Four push buttons on the lid of the robot's connector box each free one axis brake. Press one by accident and an arm with 450 kg on it can drop. Please design a guard that lets a finger in on purpose but keeps out a knee, a tool or a dropped box.

Datum is the middle of the row on the lid's outer face. The buttons sit at 25 and 75 mm either side, 50 mm apart. Each has a 20 mm bezel, and its plunger stands 5 mm above the lid. The lid is 3 mm steel with a 4.5 mm hole at 102 mm either side, reached from inside the box. No other screw head lies within 60 mm to either side of the row. It gets hosed down. 300 a year.

A plate thicker than the buttons are high does most of this with no moving parts. At 12 mm it leaves each plunger 7 mm below the surface, so anything flat or wide rests on the plate.

The plate alone doesn't keep out a tool thinner than the 22 mm holes, such as a screwdriver, and the sharp corner of a box would reach 11/√2 = 7.8 mm down, 0.8 mm past the top of a plunger. So a flap of 2 mm stainless steel, 54 × 190 mm, lies over all four holes on a spring hinge, and a button can be pressed only with the flap lifted. On the other side the flap stands 10 mm past the plate, for a finger to lift it by.

The hinge is stainless too, 120 mm long, with one leaf spot-welded to the top of the flap. The other leaf, 11 mm high, is held to one long side of the plate by three M4 × 8 screws, 50 mm apart, in threads that lie between the finger holes. Rivets can't spread in solid metal. A pin in each screw's socket keeps ordinary keys out. Flap and hinge are ordered as one piece to these sizes; the model is the plate.

The four holes are 22 mm: 1 mm clear of the bezel all round, and wide enough for one fingertip. They go right through and leave 28 mm of metal between neighbours and 11 mm at the sides, so the plate can take a kick. It is 44 × 224 mm, and the flap's free edge lies 32 mm from the middle of the row, well inside the 60 mm of room there.

It is held from inside the box by M4 screws in threads 102 mm from the middle. The threads go right through, so each screw has an O-ring under its head to keep the hose's water out of the box. Nobody can take the plate off without opening the lid.

I chose 6061 aluminium because it is light, takes an M4 thread well and doesn't rust when the paint is scratched. The outline and the holes through the plate are laser-cut, and tumbling takes off the edges that fingers touch. The three holes for the hinge are drilled into the long side in a jig, and all five threads are tapped in it.

The model, in build123d:

```python
"""Button guard."""

import math
from collections import namedtuple
from build123d import *

LEAD_IN = 0.8
PITCH = {3: 0.5, 4: 0.7, 5: 0.8, 6: 1, 8: 1.25, 10: 1.5, 12: 1.75, 16: 2, 20: 2.5, 24: 3}


def corners_of(width, height, centre=(0, 0)):
    return [(centre[0] + sx * width / 2, centre[1] + sy * height / 2) for sx, sy in ((1, -1), (1, 1), (-1, 1), (-1, -1))]


def outline(circles, z=0.0, grow=0.0):
    """A closed wire that runs anticlockwise round circles (x, y, r) and along their tangents; r < 0 is a hollow."""
    circles = [(x, y, r + grow) for x, y, r in circles]
    normals = [math.atan2(b[1] - a[1], b[0] - a[0]) - math.acos((a[2] - b[2]) / math.dist(a[:2], b[:2])) for a, b in zip(circles, circles[1:] + circles[:1])]
    point = lambda c, angle: (c[0] + c[2] * math.cos(angle), c[1] + c[2] * math.sin(angle), z)
    edges = []
    for k, c in enumerate(circles):
        come, go = normals[k - 1], normals[k]
        sweep = (go - come) % math.tau - math.tau * (c[2] < 0)
        edges.append(Edge.make_three_point_arc(point(c, come), point(c, come + sweep / 2), point(c, go)))
        edges.append(Edge.make_line(point(c, go), point(circles[(k + 1) % len(circles)], go)))
    return Wire(edges)


def box_of(x0, x1, y0, y1, r):
    """The circles of a rectangle with round corners."""
    return [(x1 - r, y0 + r, r), (x1 - r, y1 - r, r), (x0 + r, y1 - r, r), (x0 + r, y0 + r, r)]


def spun(points):
    """A solid turned about Z from its half section (radius, z)."""
    return Solid.revolve(Face(Wire.make_polygon([(r, 0, z) for r, z in points])), 360, Axis.Z)


Cut = namedtuple("Cut", "kind plane points size depth start pitch", defaults=(0, None))


def left(z):
    """The plane Z = z, seen from -Z: its second coordinate is -Y."""
    return Plane((0, 0, z), x_dir=(1, 0, 0), z_dir=(0, 0, -1))


def end(x, way=1):
    return Plane((x, 0, 0), x_dir=(0, way, 0), z_dir=(way, 0, 0))


def tapped(plane, points, d, depth, pitch=None):
    return Cut("tap", plane, points, d, depth, 0, pitch or PITCH[d])


def pilot_of(cut):
    """Diameter and full depth of the drill that goes before a tap or reamer."""
    return (round(cut.size - cut.pitch, 2), cut.depth + 3 * cut.pitch) if cut.kind == "tap" else (cut.size - 0.3, cut.depth + 0.5)


def cutter(cut):
    """What one feature takes away, on its own plane."""
    if cut.kind == "face" and isinstance(cut.size, tuple):
        w, h, r = cut.size
        return Solid.extrude(Face(outline(box_of(-w / 2, w / 2, -h / 2, h / 2, r))), (0, 0, -cut.start))
    if cut.kind == "rim" and isinstance(cut.size, tuple):
        w, h, r = cut.size
        flat = box_of(-w / 2, w / 2, -h / 2, h / 2, r)
        return Solid.extrude(Face(outline(flat, 1, cut.depth)), (0, 0, -cut.depth - 2)) - Solid.make_loft([outline(flat, z, -z) for z in (-cut.depth - 2, 2)], ruled=True)
    if cut.kind == "rim":
        return spun([(cut.size / 2 - 1, 1), (cut.size / 2 + cut.depth, -cut.depth), (cut.size / 2 + 2 * cut.depth + 1, 1)])
    if cut.kind == "groove":
        return spun(corners_of(cut.size[1], cut.depth, (cut.size[0] / 2, -cut.depth / 2)))
    r, z0, z1, point = cut.size / 2, -cut.start, -cut.depth, math.tan(math.radians(31))
    mouth = [(0, z0), (r + LEAD_IN, z0), (r, z0 - LEAD_IN)] if cut.kind in ("bore", "ream") else [(0, z0), (r, z0)]
    if cut.kind in ("tap", "ream"):
        d, deep = pilot_of(cut)
        return spun([*mouth, (r, z1), (d / 2, z1), (d / 2, -deep), (0, -deep - point * d / 2)])
    return spun([*mouth, (r, z1), (0, z1 - point * r * (cut.kind in ("drill", "clamp")))])


def machined(cuts):
    """Takes the features out of the part that is being built."""
    for cut in cuts:
        add([cutter(cut).moved(cut.plane.location * Pos(*p)) for p in cut.points], mode=Mode.SUBTRACT, clean=False)


BUTTONS = [(-110, y) for y in (-75, -25, 25, 75)]  # brake release, on the box's lid
GUARD_AT, GUARD_THICK, GUARD_SCREWS = (BUTTONS[0][0], 0), 12, [(0, -102), (0, 102)]  # each button lies 7 deep in a hole wide enough for a fingertip


def local(points, origin):
    return [(x - origin[0], y - origin[1]) for x, y in points]


GUARD_WIDE, HINGE_SCREWS = 44, [(y, GUARD_THICK / 2) for y in (-50, 0, 50)]  # the flap's spring hinge lies on one long side, its screws between the finger holes
GUARD_CUTS = [tapped(left(0), GUARD_SCREWS, 4, GUARD_THICK + 2), tapped(end(GUARD_WIDE / 2), HINGE_SCREWS, 4, 8)]
cuts = GUARD_CUTS
size = (GUARD_WIDE, 224)
thick = GUARD_THICK
holes = [(22, local(BUTTONS, GUARD_AT))]
windows = ()
corner = 8
cuts = cuts

with BuildPart() as part:
    with BuildSketch():
        RectangleRounded(*size, corner)
        for d, points in holes:
            with Locations(*points):
                Circle(d / 2, mode=Mode.SUBTRACT)
        for *window, points in windows:
            with Locations(*points):
                RectangleRounded(*window, mode=Mode.SUBTRACT)
    extrude(amount=thick)
    machined(cuts)

result = part.part
```
